Between a rover's leg and its bearings sits a part that turns with the axle, centres the leg and keeps lunar dust out. Sixteen a year; 13 rpm.

Heights in mm along the axle, outward from the side wall's face:
- Axle: 7.99 diameter, passing right through.
- Outer bearing: inner ring 12.5 across, its face at -2.5.
- Lip seal: for a 10 mm shaft, from -1 to 2.
- Fixed housing nose: 25 outside, ending at 3.5, with a 22 mm counterbore down to 2.
- Leg: 18 mm bore from 5.5 to a web at 16.5.

One end screw clamps the leg's web, this part and the bearing's inner ring together. The leg's drive flats have play, so they don't centre it. The leg may see 100 N at touchdown. No rubbing on the housing, in vacuum and at -160 °C.

The part is a clamped sleeve, a seal surface and a centring plug in one, all round, so it is turned from 7075-T6. The leg's pilot and the bore come first, in one chucking, because any offset between them shows at the leg's tip.

The bore is 8.02 mm on a 7.99 axle. The pilot is 17.96 mm in the leg's 18 mm bore and reaches the web at 16.5. The flange stops at 5.2, 0.3 short of the leg's face, so the screw's force goes through the web alone.

Inboard, a 10 mm sleeve runs under the seal and ends on the bearing's inner ring, well clear of the outer one.

A 21.4 mm step enters the housing's 22 mm counterbore with 0.3 mm of radial and 0.5 mm of axial gap. Dust must turn two corners there before it meets the lip. The 25 mm flange covers the nose.

The part in FreeCAD (millimetres):

```python
"""Dust cap."""

import FreeCAD as App
import Part
from FreeCAD import Vector

LEG_W, LEG_GAP = 28, 5.5  # width; distance from the side wall
HUB_BORE = 18
HUB_WEB = 6
NOSE_D = 25
NOSE_L = 3.5
MAZE_D, MAZE_L, MAZE_GAP, MAZE_END = 22, 1.5, 0.3, 0.5  # labyrinth: its gap across and along the axle
BEARING_D = 8
BEARING_W = 7
BEARING_Z = (-24, -9.5)
SLEEVE_D = 10
WEB_Z = LEG_GAP + (LEG_W - HUB_WEB) / 2
BREAK = 0.3  # lead-in chamfers


def chamfered(profile):
    """(diameter, z) corners of a turned outline; a third number is the chamfer on that corner."""
    points = []
    for k, (d, z, *size) in enumerate(profile):
        here = Vector(d / 2, 0, z)
        neighbours = [Vector(profile[n][0] / 2, 0, profile[n][1]) for n in (k - 1, (k + 1) % len(profile))]
        points += [here + (n - here).normalize() * size[0] for n in neighbours] if size else [here]
    return points


def section(profile):
    points = chamfered(profile)
    return Part.Face(Part.makePolygon(points + points[:1]))


SLIP_BORE = BEARING_D + 0.02
CAP_OUT = [(SLEEVE_D, BEARING_Z[1] + BEARING_W, BREAK), (SLEEVE_D, NOSE_L - MAZE_L + MAZE_END), (MAZE_D - 2 * MAZE_GAP, NOSE_L - MAZE_L + MAZE_END),
           (MAZE_D - 2 * MAZE_GAP, NOSE_L + MAZE_END), (NOSE_D, NOSE_L + MAZE_END, BREAK), (NOSE_D, LEG_GAP - MAZE_GAP, BREAK),
           (HUB_BORE - 0.04, LEG_GAP - MAZE_GAP), (HUB_BORE - 0.04, WEB_Z, 0.5)]
CAP_IN = [(SLIP_BORE, CAP_OUT[0][1], 0.2), (SLIP_BORE, WEB_Z, 0.2)]

cap = section(CAP_OUT + CAP_IN[::-1]).revolve(Vector(0, 0, 0), Vector(0, 0, 1), 360)

result = cap
Part.show(result)
```
